This part is the floor, nose wall and tail wall of a tracked robot's hull, between aluminium side plates 308 mm apart; it runs from 455 mm ahead of the middle axle to 495 mm behind, with its underside 88 mm, nose top 257.5 mm and tail top 394 mm above ground. Two gearmotors stand 233 mm behind the axle, 48 mm either side of the middle, each on four M8 screws at 60 by 48 mm centres that must shift 3 mm each way to tension a chain; a battery drawer 204 mm wide slides out through the tail at 107 mm above ground, its load reaching to 284 mm, behind a hatch on six M6 screws. The nose also takes a tow plate on four M8 bolts and six 4 mm rivets, two draw latches on two 4 mm rivets each and an M12 microphone, the tail two M22 fittings, and the floor the front battery's strap on two M6 screws on the middle line, 222 and 420 mm ahead of the axle. Three parts are welded across the floor from wall to wall: a web 201 mm ahead of the axle, with a sump behind it, a bar 10 mm thick that reaches from the web back to 140 mm ahead of the axle, and the motors' bed, 12 mm thick, from 185 to 281 mm behind the axle, with a window of 28 by 144 mm in its middle. Behind the bed the drawer's runner, 209 mm wide and open in the middle, is welded to the floor. It works in rain, water inside must drain, and we need 30 a year.

One sheet can be floor and both end walls, which saves two welded seams across the bottom, where water stands. I take 4 mm 5052-H32, because it bends and welds well, laser-cut flat with every hole and then folded twice on the brake at 6 mm inside radius.

The motor holes are slots, 9 mm wide with 6 mm between end centres, which gives the 3 mm each way. The tail opening is 214 by 189 mm. It leaves 5 mm at each side of the drawer and 11 mm over its load, and its lower edge at 106 mm is 1 mm under the drawer and 8 mm above the end of the bend. Six 8.7 mm holes beside it take pressed M6 nuts, so the hatch can be screwed on from outside.

Six 11 mm and four 6.6 mm holes drain the floor ahead of the motors' bed. The bed runs from wall to wall, so with these alone water would stand up to 12 mm deep under the rear battery, and as deep in the bed's window. Four more 6.6 mm holes let it out: one on the middle line 233 mm behind the axle, in the window, and three at 390 mm behind the axle, on the middle line and 130 mm to either side of it. The tow bolts get 9 mm holes.

The model, in CadQuery:

```python
"""Belly."""

import cadquery as cq

NOSE_X, TAIL_X, HULL_Y, WALL = -455, 495, 160, 6
BELLY_Z, BELLY_T, BELLY_R = 88, 4, 6
NOSE_Z = 257
TOP_Z = 394
INNER_Y, FLOOR_Z = HULL_Y - WALL, BELLY_Z + BELLY_T
HATCH_Y = 107
HATCH_ZS = (106, 295)
HATCH_SCREWS = [(y, z) for y in (-120, 120) for z in (121, 201, 281)]
LATCH_Y = 105
LATCH_RIVETS = (210, 224)
TOW_Z = 157
TOW_BOLTS = [(y, z) for y in (-70, 70) for z in (-20, 14)]
TOW_RIVETS = [(y, z) for y in (-79, 0, 79) for z in (-38, 38)]
MICROPHONE = (138, 164)
MOTOR_AT = (233, 185)
MOTOR_Y = 48
MOTOR_SHIFT = 3
MOTOR_FEET = [(x, y) for x in (-30, 30) for y in (-24, 24)]
MOTOR_BOLTS = [(MOTOR_AT[0] + x, k * MOTOR_Y + y) for k in (-1, 1) for x, y in MOTOR_FEET]
BATTERY_XS = (-321, 377)
STRAP_HOLE = 99
PANEL_Z = 369
STOP_Y = -100
CHARGE_AT = (134, 243)
SUMP_DRAIN, SUMP_DRAINS = 11, [(x, y) for x in (-121, -63) for y in (-80, 0, 80)]
DRAINS = [(x, y) for x in (-230, -25) for y in (-90, 90)]
DRAINS += [(MOTOR_AT[0], 0), *[(390, y) for y in (-130, 0, 130)]]  # in the motor bed's window; inside the drawer's runner and on both sides of it
CLEAR = {3: 3.4, 4: 4.5, 5: 5.5, 6: 6.6, 8: 9, 10: 11}
SIDES = (-1, 1)


def holes(plane, d, spots):
    """Cylinders through the sheet that starts at the plane."""
    return cq.Workplane(plane).pushPoints(spots).circle(d / 2).extrude(BELLY_T)


BOTTOM = cq.Plane.named("XY", origin=(0, 0, BELLY_Z))
NOSE = cq.Plane.named("YZ", origin=(NOSE_X, 0, 0))
TAIL = cq.Plane.named("YZ", origin=(TAIL_X - BELLY_T, 0, 0))
OUTER_R = BELLY_R + BELLY_T

hatch_opening = (
    cq.Workplane(TAIL)
    .center(0, sum(HATCH_ZS) / 2)
    .rect(2 * HATCH_Y, HATCH_ZS[1] - HATCH_ZS[0])
    .extrude(BELLY_T)
    .edges("|X")
    .fillet(5)
)

# the motors slide in these to tension their chains
motor_slots = (
    cq.Workplane(BOTTOM)
    .pushPoints(MOTOR_BOLTS)
    .slot2D(2 * MOTOR_SHIFT + CLEAR[8], CLEAR[8])
    .extrude(BELLY_T)
)

belly = (
    cq.Workplane("XZ")
    .moveTo(NOSE_X, NOSE_Z + 0.5)
    .lineTo(NOSE_X, BELLY_Z + OUTER_R)
    .tangentArcPoint((OUTER_R, -OUTER_R))
    .lineTo(TAIL_X - OUTER_R, BELLY_Z)
    .tangentArcPoint((OUTER_R, OUTER_R))
    .lineTo(TAIL_X, TOP_Z)
    .lineTo(TAIL_X - BELLY_T, TOP_Z)
    .lineTo(TAIL_X - BELLY_T, FLOOR_Z + BELLY_R)
    .tangentArcPoint((-BELLY_R, -BELLY_R))
    .lineTo(NOSE_X + BELLY_T + BELLY_R, FLOOR_Z)
    .tangentArcPoint((-BELLY_R, BELLY_R))
    .lineTo(NOSE_X + BELLY_T, NOSE_Z + 0.5)
    .close()
    .extrude(INNER_Y, both=True)
    .cut(motor_slots)
    .cut(holes(BOTTOM, CLEAR[6], DRAINS))
    .cut(holes(BOTTOM, SUMP_DRAIN, SUMP_DRAINS))
    .cut(holes(BOTTOM, CLEAR[6], [(BATTERY_XS[0] + k * STRAP_HOLE, 0) for k in SIDES]))
    .cut(holes(NOSE, CLEAR[8], [(y, TOW_Z + z) for y, z in TOW_BOLTS]))
    .cut(holes(NOSE, 4.2, [(side * LATCH_Y, z) for side in SIDES for z in LATCH_RIVETS] + [(y, TOW_Z + z) for y, z in TOW_RIVETS]))
    .cut(holes(NOSE, 12.5, [MICROPHONE]))
    .cut(holes(TAIL, 22.5, [(STOP_Y, PANEL_Z), CHARGE_AT]))  # IEC 60947-5-1 panel holes
    .cut(hatch_opening)
    .cut(holes(TAIL, 8.7, HATCH_SCREWS))
)

result = belly
```
